- Joins the two halves of a waist belt across the loins, and keeps two elastic bands in place as they slide lengthways under it.
- Datum: the spine at belt height, on the face of the vest's back panel.
- Each band is 80 mm wide, centred about 47 mm from the spine. Its outer face stands up to 9.5 mm off the panel.
- Between the bands, the panel's face is the cloth sleeve of a 2 mm polypropylene back plate. The belt can be sewn to this sleeve before the plate goes in, but not through the plate.
- The belt's ends are sewn to the flanks. These curve at 42.5 mm radius about a line 112 mm out and 46 mm in front of the panel's face.
- The neighbouring webbing is 38 mm wide.
- Load: waist tension set by hand, and the bands' sideways push.
- 300 a year.

Two bands must stay apart and still slide, so the belt forms two tunnels. It is tacked to the plate's sleeve, before the plate goes in, by one upright row of stitches at the spine, on a flat only 4 mm wide. From there it rises steeply to 10 mm and runs straight over each band, which leaves 0.5 mm at the tightest place. Beyond the bands it slopes down at 25 degrees and lies round the flank.

All this is one straight length of 38 mm polyester webbing, about 371 mm long, cut from the roll. It matches the neighbouring webbing and does not stretch with the bands. Each end has a box and cross in a 38 mm lap, where the waist tension passes into the flank.

CAD program (build123d, mm):

```python
"""Rear belt."""

import math
from dataclasses import dataclass
from build123d import *

CLOTH = 1  # flame-retardant cotton of 320 g/m2 with its interfacing
LINING = 0.5  # spacer mesh
FOAM = 6  # EVA
PAD = LINING + FOAM + CLOTH
TAPE = 1  # webbing, binding, reflective tape and each half of a hook-and-loop fastener
LAP = PAD + 2 * TAPE  # from one padded panel to the next one that laps over it
MID = TAPE / 2  # a strap is wrapped by its middle layer, which keeps its length
WEBBING_W = 38
BINDING_BACK = 2
STITCH_W, STITCH_DEEP = 0.8, 0.3  # the dent that a row of stitches pulls into the cloth; the thread is left out
STITCH_IN = 3
LOADED_LAP = 1.5 * WEBBING_W  # the usual lap under a box and cross; this belt's ends have WEBBING_W instead
WAIST_Y, WAIST_Z = 108, 1130  # the hollow of the back
BACK_LEAN, HOLLOW_R = 9, 14
NAPE_V = 276
ARMHOLE_V = 205
ARMHOLE_SKEW, ARMHOLE_R, ARMHOLE_TURN = 25, 24, 45  # the edge above the armhole's dart turns in to meet the cuff
PLATE = 2
MESH = 0.5
SLEEVE_AT = PAD + PLATE + MESH
CHEST_DEPTH = 242  # inside the vest
BREAST_U, BREAST_R, BREAST_TURN = 12, 150, 17
SIDE_FLAP_V = (39, 135)
SIDE_FLAP_R, SIDE_FLAP_TURN = 25, 56
CORNER_U, CORNER_R, CORNER_TURN = 112, 34, 78
CHEST_FLANK_R, CHEST_FLANK_TURN, CHEST_CORNER_R = 260, 20, 42
CHEST_CUFF_GAP = 8
BELT_FLANK_R = 240
BELT_FLANK_TURN = 22
BELT_CORNER_R = 36
BELT_CORNER_TURN = 37
BELT_REAR_V = -129
BELT_GUIDE_Y, BELT_GUIDE_TURN, BELT_GUIDE_R = 130, 25, 10  # the webbing stands off over the bands
BELT_DIP_W, BELT_DIP = 4, 80  # and is tacked down between them
RUN = 8  # the straight between two rolls


def sin(degrees):
    return math.sin(math.radians(degrees))


def cos(degrees):
    return math.cos(math.radians(degrees))


def tan(degrees):
    return math.tan(math.radians(degrees))


UP = Vector(0, 0, 1)


class Facet:
    """A flat stretch of the shape in which a piece is worn, with the rolled bends that lead on from it.
    The first facet is given by a plane and stands for the whole form. Patterns have u across, v up and heights off the wearer."""

    def __init__(self, plane=Plane.XY):
        self.place, self.frame, self.rolls, self.bend = Location(plane), Location(), [], None

    def roll(self, at, way, radius, angle, side=0, span=(-math.inf, math.inf)):
        """Rolls on from the flat point at, toward way: round the wearer if the radius is positive.
        side keeps the bend to one half of the pattern, and span to what lies between two darts."""
        facet = Facet()
        facet.bend = Roll(self.frame, Vector(at), Vector(way).normalized(), radius, abs(radius) * math.radians(angle), side, span, facet)
        facet.place, facet.frame = self.place, facet.bend.frame_at(facet.bend.length)
        self.rolls.append(facet.bend)
        return facet

    def onto(self, plane, radius, side=0):
        """Rolls on until it lies in that plane."""
        target = Plane((self.place * self.frame).inverse() * Location(plane))
        way = Vector(target.z_dir.X, target.z_dir.Y).normalized() * math.copysign(1, radius)
        angle = target.z_dir.get_angle(UP)
        corner = target.z_dir.dot(target.origin) / target.z_dir.dot(way)
        return self.roll(way * (corner - abs(radius) * tan(angle / 2)), way, radius, angle, side)

    def then(self, straight, radius, angle):
        """Runs straight on, and rolls again."""
        return self.roll(self.past(straight), self.bend.way, radius, angle)

    def round_bar(self, place, x, sense, radius, angle):
        """Rolls round a bar that lies at x in a buckle's or slide's place; the strap comes along that x axis, or against it."""
        at, ahead = (self.flat((place * Pos(x + step, 0)).position) for step in (0, sense))
        return self.roll(at, ahead - at, radius, angle)

    def past(self, straight=0):
        """The flat point so far past the bend that leads here."""
        return self.bend.start + self.bend.way * (self.bend.length + straight)

    def in_line(self, bend, point):
        """Where a strap that runs square through an earlier bend comes level with a flat point past this one."""
        return bend.start + bend.way * (point - bend.start).dot(self.bend.way) / bend.way.dot(self.bend.way)

    def plane(self, height=0):
        return Plane(self.place * self.frame).offset(height)

    def flat(self, point):
        """The flat point under a point of the product."""
        local = self.plane().to_local_coords(Vector(point))
        return Vector(local.X, local.Y)

    def frame_at(self, point):
        for bend in self.rolls:
            if bend.takes(point):
                return bend.frame_at(bend.along(point)) if bend.along(point) < bend.length else bend.next.frame_at(point)
        return self.frame

    def spot(self, u, v, height=0):
        """Where a flat point is worn, with z off the wearer."""
        return self.place * self.frame_at(Vector(u, v)) * Pos(u, v, height)


@dataclass
class Roll:
    """A rolled bend: it begins at start, runs toward way and takes up length of the flat."""
    frame: Location
    start: Vector
    way: Vector
    radius: float
    length: float
    side: int
    span: tuple
    next: Facet

    def along(self, point):
        return (point - self.start).dot(self.way)

    def takes(self, point, run=0):
        return self.along(point) > run and self.side * point.X >= 0 and self.span[0] < point.Y < self.span[1]

    def at_height(self, v):
        """Where a strap that runs square through this bend passes that height of the pattern."""
        return self.start + self.way * (v - self.start.Y) / self.way.Y

    def frame_at(self, run):
        turn = Location((0, 0, 0), UP.cross(self.way), math.degrees(run / self.radius))
        return self.frame * Pos(self.start - UP * self.radius) * turn * Pos(UP * self.radius - self.start - self.way * run)

    def point(self, point):
        run, reach = self.along(point), self.radius + point.Z
        return point + self.way * (reach * math.sin(run / self.radius) - run) + UP * reach * (math.cos(run / self.radius) - 1)

    def curve(self, edge, backward=False):
        first, last = (edge @ 1, edge @ 0) if backward else (edge @ 0, edge @ 1)
        run = abs(self.along(last) - self.along(first))
        if edge.geom_type == GeomType.LINE and run < 1e-6:
            return Edge.make_line(self.point(first), self.point(last))
        if edge.geom_type == GeomType.LINE and edge.length - run < 1e-9:
            return Edge.make_three_point_arc(self.point(first), self.point(edge @ 0.5), self.point(last))
        steps = 2 * math.ceil(4 + 12 * run / abs(self.radius))
        return Edge.make_spline([self.point(edge @ abs(backward - k / steps)) for k in range(steps + 1)], parameters=list(range(steps + 1)))

    def face(self, face):
        """A face of the flat piece, rolled."""
        heights = [corner.Z for corner in face.vertices()]
        if max(heights) - min(heights) > 1e-6:
            low, high = (edge for edge in face.edges() if abs((edge @ 0).Z - (edge @ 1).Z) < 1e-6)
            return Face.make_surface_from_curves(self.curve(low), self.curve(high, (low % 0.5).dot(high % 0.5) < 0))
        across = UP.cross(self.way)
        box = Plane(self.start, self.way, UP).to_local_coords(face).bounding_box()
        corner = self.start + across * (box.min.Y - 2) + UP * heights[0]
        runs = (box.min.X - 0.2, box.center().X, box.max.X + 0.2)
        drum = Face.extrude(Edge.make_three_point_arc(*(self.point(corner + self.way * run) for run in runs)), across * (box.size.Y + 4))
        rim, *holes = (Wire([self.curve(edge) for edge in wire.edges()]) for wire in (face.outer_wire(), *face.inner_wires()))
        patch = drum.split_by_perimeter(rim, Keep.INSIDE)
        for hole in holes:
            patch = patch.split_by_perimeter(hole, Keep.OUTSIDE)
        return patch


def parted(faces, bend, run):
    """The faces before and beyond a line across a bend."""
    line = Plane(bend.start + bend.way * run, z_dir=bend.way)
    before, beyond = [], []
    for face in faces:
        box = line.to_local_coords(face).bounding_box()
        parts = face.split(line, Keep.ALL) if box.min.Z < -1e-4 and box.max.Z > 1e-4 else [face]
        taken = [bend.takes(part.center(CenterOf.MASS), run) for part in parts]
        for part, goes in zip(parts if any(taken) else [face], taken):
            (beyond if goes else before).append(part)
    return before, beyond


def wrapped(faces, facet):
    result = []
    for bend in facet.rolls:
        faces, beyond = parted(faces, bend, 0)
        rolled, beyond = parted(beyond, bend, bend.length)
        result += [bend.face(face).moved(bend.frame) for face in rolled] + wrapped(beyond, bend.next)
    return result + [face.moved(facet.frame) for face in faces]


def worn(blank, form):
    """The flat piece wrapped on a form. It keeps its blank and form for the cutting table."""
    piece = Solid(Shell(wrapped(blank.faces(), form)))
    piece.blank, piece.form, piece.mirrored = blank, form, False
    return piece


def across(place):
    """The same place on the other side of the body."""
    plane = Plane(place)
    (x, y, z), run, out = plane.origin, plane.x_dir, plane.z_dir
    return Location(Plane((-x, y, z), (run.X, -run.Y, -run.Z), (-out.X, out.Y, out.Z)))


def oblong(us, vs, radius=0):
    (u0, u1), (v0, v1) = sorted(us), sorted(vs)
    return [(u0, v0, radius), (u1, v0, radius), (u1, v1, radius), (u0, v1, radius)]


def centred(size):
    return -size / 2, size / 2


def strip(start, end, width):
    """The pattern of a straight length of tape."""
    start, end = Vector(start), Vector(end)
    half = UP.cross(end - start).normalized() * width / 2
    return [(corner.X, corner.Y, 0) for corner in (start - half, end - half, end + half, start + half)]


def rim(pattern, closed=True):
    """The lines and arcs of a pattern, in order."""
    points, turns = [Vector(u, v) for u, v, _ in pattern], []
    for k, (point, (_, _, radius)) in enumerate(zip(points, pattern)):
        if not radius:
            turns.append((point, None, point))
            continue
        back, on = (points[k - 1] - point).normalized(), (points[(k + 1) % len(points)] - point).normalized()
        half = back.get_angle(on) / 2
        reach, sag = radius / tan(half), radius * (1 / sin(half) - 1)
        turns.append((point + back * reach, point + (back + on).normalized() * sag, point + on * reach))
    edges = []
    for (first, middle, last), following in zip(turns, turns[1:] + turns[:closed]):
        if middle is not None:
            edges.append(Edge.make_three_point_arc(first, middle, last))
        edges.append(Edge.make_line(last, following[0]))
    return edges


def outline(pattern):
    return Face(Wire(rim(pattern)))


def box_stitch(us, vs, cross=True):
    a, b, c, d = ((u, v) for u, v, _ in oblong(us, vs))
    return [[a, b, c, d, a, c], [b, d]] if cross else [[a, b, c, d, a]]


def border(us, vs):
    """The topstitch round a patch."""
    return box_stitch(*((low + STITCH_IN, high - STITCH_IN) for low, high in (sorted(us), sorted(vs))), cross=False)


def tack(start, way, length=LOADED_LAP, width=WEBBING_W):
    """The box and cross on a strap's lap, from start along way."""
    start, way = Vector(start), Vector(way).normalized()
    seams = box_stitch((STITCH_IN, length - STITCH_IN), centred(width - 2 * STITCH_IN))
    return [[tuple(start + way * run + UP.cross(way) * side)[:2] for run, side in seam] for seam in seams]


def layer(pattern, form, height, thickness, windows=(), holes=(), hole=0, seams=()):
    """One layer of cloth, foam or sheet: cut to its pattern, stitched, and wrapped on its form at a height off the wearer."""
    with BuildPart() as blank:
        with BuildSketch(Plane.XY.offset(height)):
            add(outline(pattern))
            for window in windows:
                add(outline(window), mode=Mode.SUBTRACT)
            if holes:
                with Locations(*holes):
                    Circle(hole / 2, mode=Mode.SUBTRACT)
        extrude(amount=thickness, dir=UP)
        if seams:
            with BuildSketch(Plane.XY.offset(height + thickness)):
                add([outline(strip(*stitch, STITCH_W)) for seam in seams for stitch in zip(seam, seam[1:])])
            extrude(amount=STITCH_DEEP, dir=-UP, mode=Mode.SUBTRACT)
    return worn(blank.part, form)


def webbing(start, end, form, width=WEBBING_W, seams=()):
    """A straight length off the roll. The form is that of its middle layer."""
    return layer(strip(start, end, width), form, -MID, TAPE, seams=seams)


RIGHT, LEFT = -1, 1
SIDES = (RIGHT, LEFT)
WAIST = Vector(0, WAIST_Y, WAIST_Z)
BACK_PLANE = Plane(WAIST, (-1, 0, 0), (0, cos(BACK_LEAN), -sin(BACK_LEAN)))
LOIN_PLANE = Plane(WAIST, (-1, 0, 0), (0, 1, 0))
FRONT_PLANE = Plane(WAIST - BACK_PLANE.z_dir * CHEST_DEPTH, (1, 0, 0), -BACK_PLANE.z_dir)
FRONT = Facet(FRONT_PLANE)
BREAST = {side: FRONT.roll((side * BREAST_U, 0), (side, 0), BREAST_R, BREAST_TURN) for side in SIDES}
BACK = Facet(BACK_PLANE)
LOIN = BACK.onto(LOIN_PLANE, -HOLLOW_R)
for side in (LEFT, RIGHT):
    CHEST_SIDE = BACK.roll((-side * CORNER_U, 0), (-side, 0), CORNER_R, CORNER_TURN, span=(0, ARMHOLE_V))
    CHEST_FLANK = CHEST_SIDE.then(RUN, CHEST_FLANK_R, CHEST_FLANK_TURN)
    CHEST_BREAST = CHEST_FLANK.onto(BREAST[side].plane(LAP), CHEST_CORNER_R)
    CHEST_END = CHEST_BREAST.onto(FRONT_PLANE.offset(LAP), BREAST_R + LAP).past(BREAST_U - CHEST_CUFF_GAP / 2).X
    WING_SIDE = LOIN.roll((-side * CORNER_U, 0), (-side, 0), CORNER_R, CORNER_TURN)
    WING_FLANK = WING_SIDE.then(RUN, BELT_FLANK_R, BELT_FLANK_TURN)
    WING_NOSE = WING_FLANK.then(2 * RUN, BELT_CORNER_R, BELT_CORNER_TURN)
for side in SIDES:
    BACK.roll((-side * CORNER_U, ARMHOLE_V), (-side * cos(ARMHOLE_SKEW), -sin(ARMHOLE_SKEW)), ARMHOLE_R, ARMHOLE_TURN, span=(ARMHOLE_V, NAPE_V))
BREAST_FLAT = CHEST_BREAST.rolls[0].start.dot(CHEST_BREAST.rolls[0].way) - CHEST_BREAST.past().X
for side, facet in BREAST.items():  # the front panel's side flaps turn where the cuffs do
    facet.roll(facet.past(BREAST_FLAT), (side, 0), SIDE_FLAP_R, SIDE_FLAP_TURN, span=(0, SIDE_FLAP_V[1] + BINDING_BACK + 1))


def sided(plane, side):
    return plane if side == RIGHT else Plane(across(Location(plane)))


BELT_RAMP = BACK.spot(CORNER_U + CORNER_R * math.radians(BELT_GUIDE_TURN), BELT_REAR_V, PAD + TAPE)  # where the rear belt comes down on a wing


def patch(width, vs, form, height):
    """A label patch with its stitched border."""
    return layer(oblong(centred(width), vs, STITCH_IN), form, height, CLOTH, seams=border(centred(width), vs))


BELT_DIP_PLANE = LOIN_PLANE.offset(SLEEVE_AT + 2 * CLOTH + MID)


def make_rear_belt():
    """Tacked down in the middle, it bridges and guides both bands, and is box-stitched to the wings through their webbing.
    The origin is on the spine, 129 mm above the brief's datum and 0.5 mm off the panel's face; x runs to the wearer's right, y up and z off the back."""
    form, seams, rise = Facet(BELT_DIP_PLANE), [[(0, BELT_REAR_V + v) for v in centred(WEBBING_W - 2)]], BELT_GUIDE_Y + MID - BELT_DIP_PLANE.origin.Y
    for side in SIDES:
        guide = form.roll((-side * BELT_DIP_W / 2, 0), (-side, 0), -TAPE - MID, BELT_DIP)
        guide = guide.then((rise - 2 * (TAPE + MID) * (1 - cos(BELT_DIP))) / sin(BELT_DIP), TAPE + MID, BELT_DIP)
        corner = guide.onto(sided(Plane(BELT_RAMP).offset(MID), side), BELT_GUIDE_R)
        corner = corner.onto(sided(WING_SIDE.plane(PAD + TAPE + MID), side), CORNER_R + PAD + TAPE + MID)
        end = abs(corner.past(RUN / 2).X)
        seams += tack((side * end, BELT_REAR_V), (-side, 0), WEBBING_W)
    return webbing((-end, BELT_REAR_V), (end, BELT_REAR_V), form, seams=seams)


result = make_rear_belt()
```
